A closed steel pocket in a transformer's cover holds a thermometer when someone takes a reading. For the rest of the year it needs a lid against rain and dirt.

Heights count from the cover's top face:

- The pocket has a flange 34 mm across, whose flat top lies at 3 mm.
- Above it stands an M24 x 1.5 outside thread from 6 to 20 mm, where the pocket ends.
- The lid must seat on the flange and not on the pocket's end.
- It is taken off and put back by hand, without tools, perhaps with gloves.
- The pocket stands 166 mm from the axis of a 10 kV bushing, whose terminal is bare. Nobody reaches for lid or thermometer until the transformer is switched off and earthed.
- No oil reaches it, and there is no pressure.
- Outdoors, -25 to +40 °C. 300 a year.

With no pressure to hold, a plain screwed cap is enough, and it needs no gasket. I turn it from aluminium bar, which is light and quick to cut, and paint it for the weather.

The skirt is 36 mm across, so it covers the 34 mm flange and sheds water past its edge. It seats at 3 mm. The roof inside lies at 24 mm, which leaves 4 mm over the pocket's end, so the cap always closes on the flange. The last 3 mm under the roof are relieved for the threading tool.

On top stands a knob 24 mm across and 8 mm high, for the fingers. Where it meets the skirt's shoulder there are still 4 mm of metal over the bore. The outer top edges have a 3 mm radius, so they are kind to the hand and hold paint.

The model, in FreeCAD:

```python
"""Pocket cap."""

import FreeCAD as App
import Part
from FreeCAD import Vector

POCKET_HEAD = 3
POCKET_THREAD = 24
POCKET_CAP_R, POCKET_CAP_SHOULDER, POCKET_CAP_TOP, POCKET_CAP_ROOF = 18, 28, 36, 24
RELIEF_W, RECESS_DEPTH, MOUTH_CHAMFER = 3, 0.3, 0.4  # behind an inside thread, and at a hole's mouth
EDGE = 0.5


def half_section(points):
    """The (r, z) outline of a round piece."""
    corners = [Vector(r, 0, z) for r, z in points]
    return Part.Face(Part.makePolygon(corners + corners[:1]))


def recess(r, start, end):
    """The floor of the groove in which an inside thread of radius r runs out."""
    return [(r + RECESS_DEPTH, start), (r + RECESS_DEPTH, end)]


thread, end = POCKET_THREAD / 2, POCKET_CAP_ROOF - RELIEF_W
cap = half_section([(thread, POCKET_HEAD + MOUTH_CHAMFER), (thread + MOUTH_CHAMFER, POCKET_HEAD),
                    (POCKET_CAP_R - EDGE, POCKET_HEAD), (POCKET_CAP_R, POCKET_HEAD + EDGE),
                    (POCKET_CAP_R, POCKET_CAP_SHOULDER), (thread, POCKET_CAP_SHOULDER),
                    (thread, POCKET_CAP_TOP), (0, POCKET_CAP_TOP), (0, POCKET_CAP_ROOF),
                    *recess(thread, POCKET_CAP_ROOF, end), (thread, end)]).revolve(Vector(0, 0, 0), Vector(0, 0, 1), 360)

# the outer rims of the shoulder and of the top
rims = [e for e in cap.Edges if isinstance(e.Curve, Part.Circle)
        and any(abs(e.Curve.Radius - r) < 1e-4 and abs(e.Curve.Center.z - z) < 1e-4
                for r, z in ((POCKET_CAP_R, POCKET_CAP_SHOULDER), (thread, POCKET_CAP_TOP)))]

result = cap.makeFillet(3, rims)
Part.show(result)
```
